Under a drone's chassis, one part closes the electronics bay and holds a slide-in battery. Heights are from the floor, y from the craft's centre, tail positive, mm.

- Chassis underside: z 31.9. M2 screws come down at (±20.9, -29.5) and (±11, 32.4). The bay's rim is x ±18.5, y -39 to 30. A chassis boom 5.2 wide runs above to y 59.
- Electronics hang down to z 26. A memory card, 11 x 1, leaves at x 18.5, y 0, z 28. A camera lead leaves forward at x 3.8, z 29.3, and 0.8 antenna leads leave sideways at y 21.
- Battery: 56 g, 31.8 wide, y -27 to 45. Its lid, z 21 to 22.2, is 34.4 wide. It slides out rearward by hand, without tools, and pulls with 6 N in a bump.
- Power plug: 9.9 x 5.2 body, 9 long, ears 11.3 wide, mouth at y -28, z 15.5. It needs 0.2 float, goes in from below, and a screwed cap shuts its seat at z 12.7. The cap's two M2 screws come up at (±8.5, -35.5). The plug's pins and tails stand up to z 20.8, the tails 13.1 behind its mouth, and two 1.6 leads leave them forward at z 15.5.
- 300 a year.

Bay, rails, latch and plug seat in one piece would need a mould with several slides. At 300 a year I sinter it in PA12, open side up.

The bay has 1 mm walls. Ledges under the lid's flanges leave 1.75 mm for its 1.2 mm thickness. At the mouth they drop 2 mm over 8 mm, as a ramp that lifts the pack in. The gap between them narrows from 32.4 to 32.2 mm toward the plug, to line it up.

The latch is a tongue 15 mm wide and 1.5 mm thick, with a barb 0.1 mm behind the lid. A post on it meets the chassis boom after 3.4 mm. Over the 20 mm from root to post, that is 1.5 x 1.5 x 3.4 / 20² = 1.9 % strain.

The plug's seat has shoulders before and behind, so plugging forces do not reach the leads. Six bosses of 6.4 mm take threaded inserts. The notches for camera and antenna leads are open to the rim, so leads with plugs on can be laid in.

The part in CadQuery (millimetres):

```python
"""Battery cradle. Lid of the bay, with the battery's rails, latch and plug seat; no lead is fast to it. Heights are above the floor."""

import cadquery as cq

UP = (True, True, False)
SIDES = (1, -1)
INSERT_D, INSERT_L = 3, 3
DECK = 33.5
CHASSIS_T = 1.6
KEEL = DECK - CHASSIS_T
SPACER_H = 2
BODY_X = 18.5
BODY_FRONT = -39
BODY_REAR = 30
WALL = 1
BODY = [(BODY_X, BODY_FRONT, 5), (BODY_X, BODY_REAR, 3)]
CRADLE_SCREWS, CRADLE_BOSS_D = [(sx * x, y) for x, y in ((20.9, -29.5), (11, 32.4)) for sx in SIDES], 6.4
BAY_Z, BAY_FLOOR = 22.5, 23.5
LATCH_W = 15
LATCH_T = 1.5
LATCH_BARB = 1.7
LATCH_END = 52
LATCH_STOP_Y, LATCH_STOP_D, LATCH_STOP_GAP = 50, 2.4, 3.4
LEDGE_T, RAIL_END, RAMP_L, RAMP_DROP, RAIL_SIDE_PLAY = 1.2, 27, 8, 2, (0.2, 0.3)
RECORDER_T = 1
RECORDER_Z = KEEL - SPACER_H - RECORDER_T
RECORDER_SOCKETS = (3.8, -4.5)
CARD_W = 11
CARD_T = 1
CARD_Z = RECORDER_Z - 0.9
BAY_WAY_D = 2.6
BAY_WAY_Z = 29.3
COAX_WAY_Y = 21
PACK_Y = -27
PACK_W = 31.8
PACK_L = 72
PACK_H = 21
RAIL_PLAY = 0.25
XT30_W = 9.9
XT30_H = 5.2
XT30_PITCH = 5
XT30_EARS = 11.3
XT30_EAR_Y = 2.1
XT30_EAR_L = 2
XT30_TAIL_D = 1.7
XT30_PLUG = (9, 13.1)
XT30_Z = 15.5
XT30_FLOAT = 0.2
SEAT_Z, SEAT_TOP = XT30_Z - XT30_H / 2 - XT30_FLOAT, XT30_Z + XT30_H / 2 + XT30_FLOAT
PAD_GAP = 1
NOSE_W = 15
NOSE_L = 15.5
NOSE_FACE = PACK_Y - PAD_GAP
CAP_SCREWS = [(sx * 8.5, NOSE_FACE - 7.5) for sx in SIDES]
COAX_D = 0.8
POWER_D = 1.6


def contour(rows):
    """A closed outline through rows of x, y and corner radius."""
    sketch = cq.Sketch().polygon([row[:2] for row in rows + rows[:1]])
    for x, y, r in rows:
        if r:
            sketch = sketch.vertices(cq.selectors.NearestToPointSelector((x, y, 0))).fillet(r).reset()
    return sketch


def both_sides(rows):
    """The whole outline, from its +X half."""
    return rows + [(-x, y, r) for x, y, r in reversed(rows)]


def xt30_seat(length, tails):
    """The plan of the seat for one half: shoulders bear on its back and before its ears, and its tails have room behind."""
    sketch = cq.Sketch()
    for front, w, l in (
        (0, XT30_W + 2 * XT30_FLOAT, length + 0.1),
        (0, XT30_PITCH + XT30_TAIL_D + 1, tails + 1.4),
        (0.1 - XT30_EAR_Y, XT30_EARS + 1, XT30_EAR_L + 0.2),
    ):
        sketch = sketch.push([(0, front - l / 2)]).rect(w, l).reset()
    return sketch.clean()


outline = contour(both_sides(BODY))
inside = contour(both_sides([(x - WALL, y + WALL if y < 0 else y - WALL, r - WALL) for x, y, r in BODY]))
ledge, catch, ramp = PACK_H - RAIL_PLAY, PACK_Y + PACK_L + 0.1, RAIL_END - RAMP_L

# Rails under the lid's flanges: a ramp lifts the pack in at the mouth, and they close in toward the plug
part = (
    cq.Workplane("YZ")
    .polyline([(NOSE_FACE, BAY_Z), (NOSE_FACE, ledge - LEDGE_T), (ramp, ledge - LEDGE_T), (RAIL_END, ledge - LEDGE_T - RAMP_DROP), (RAIL_END, BAY_Z)])
    .close()
    .extrude(BODY_X, both=True)
)
part = part.cut(
    cq.Workplane("YZ")
    .polyline([(NOSE_FACE, BAY_Z), (NOSE_FACE, ledge), (ramp, ledge), (RAIL_END, ledge - RAMP_DROP), (RAIL_END, BAY_Z)])
    .close()
    .extrude(BODY_X - WALL, both=True)
)
mouth = contour(both_sides([(PACK_W / 2 + play, y, 0) for play, y in zip(RAIL_SIDE_PLAY, (NOSE_FACE, RAIL_END))]))
part = part.cut(cq.Workplane("XY").placeSketch(mouth).extrude(BAY_Z))

# Bay
part = part.union(cq.Workplane("XY", origin=(0, 0, BAY_Z)).placeSketch(outline).extrude(KEEL - BAY_Z))

# Nose: the power plug goes into its seat from below and floats there; its pins and tails stand in rooms above
nose = contour(both_sides([(XT30_W / 2, NOSE_FACE - NOSE_L, 1), (NOSE_W / 2, NOSE_FACE - 6, 3), (NOSE_W / 2, NOSE_FACE, 0.5)]))
seat_plane = cq.Workplane("XY", origin=(0, 0, SEAT_Z))
part = (
    part
    .union(seat_plane.placeSketch(nose).extrude(BAY_FLOOR - SEAT_Z))
    .union(seat_plane.pushPoints(CAP_SCREWS).circle(CRADLE_BOSS_D / 2).extrude(INSERT_L + 2))
    .cut(cq.Workplane("XY", origin=(0, NOSE_FACE, SEAT_Z)).placeSketch(xt30_seat(*XT30_PLUG)).extrude(BAY_Z - SEAT_Z))
    .union(
        cq.Workplane("XY", origin=(0, 0, SEAT_TOP))
        .pushPoints([(0, NOSE_FACE - y) for y in (WALL / 2, XT30_PLUG[0] - WALL)])
        .box(XT30_W + 2 * XT30_FLOAT, WALL, BAY_Z - SEAT_TOP, centered=UP)
    )
    .cut(
        cq.Workplane("XY", origin=(0, NOSE_FACE - NOSE_L, SEAT_Z))
        .box(XT30_PITCH + XT30_TAIL_D + 1, 4 * WALL, XT30_Z + POWER_D / 2 - SEAT_Z, centered=UP)
    )
    .cut(seat_plane.pushPoints(CAP_SCREWS).circle(INSERT_D / 2).extrude(INSERT_L + 1))
    .cut(cq.Workplane("XY", origin=(0, 0, BAY_FLOOR)).placeSketch(inside).extrude(KEEL))
)

# Latch: the pack lifts it by the ramp, a finger by its tip
part = part.union(
    cq.Workplane("YZ")
    .polyline([
        (BODY_REAR - WALL, BAY_Z), (catch, BAY_Z), (catch, BAY_Z - LATCH_BARB), (catch + 1, BAY_Z - LATCH_BARB), (catch + 4, BAY_Z),
        (LATCH_END, BAY_Z + 1), (LATCH_END, BAY_Z + 1 + LATCH_T), (catch + 3.6, BAY_Z + LATCH_T), (BODY_REAR - WALL, BAY_Z + LATCH_T),
    ])
    .close()
    .extrude(LATCH_W / 2, both=True)
)
# Its post meets the tail boom before the root is overstrained
part = part.union(
    cq.Workplane("XY", origin=(0, LATCH_STOP_Y, BAY_Z + LATCH_T))
    .circle(LATCH_STOP_D / 2)
    .extrude(KEEL - LATCH_STOP_GAP - BAY_Z - LATCH_T)
)

screws = cq.Workplane("XY", origin=(0, 0, KEEL)).pushPoints(CRADLE_SCREWS)
part = (
    part
    .union(screws.circle(CRADLE_BOSS_D / 2).extrude(-(INSERT_L + 2)))
    .cut(screws.circle(INSERT_D / 2).extrude(-(INSERT_L + 1)))
    .cut(cq.Workplane("XY", origin=(BODY_X, 0, CARD_Z)).box(2.4 * WALL, CARD_W + 0.8, CARD_T + 0.8))
)

# Notches, open to the rim, for the camera lead's grommet and the antenna leads
part = part.cut(
    cq.Workplane("XZ", origin=(RECORDER_SOCKETS[0], BODY_FRONT, KEEL))
    .slot2D(2 * (KEEL - BAY_WAY_Z) + BAY_WAY_D, BAY_WAY_D, 90)
    .extrude(2 * WALL, both=True)
)
part = part.cut(
    cq.Workplane("XY", origin=(0, 0, KEEL - COAX_D - 0.1))
    .pushPoints([(sx * BODY_X, COAX_WAY_Y) for sx in SIDES])
    .box(4 * WALL, COAX_D + 0.1, COAX_D + 0.1, centered=UP)
)

result = part
```
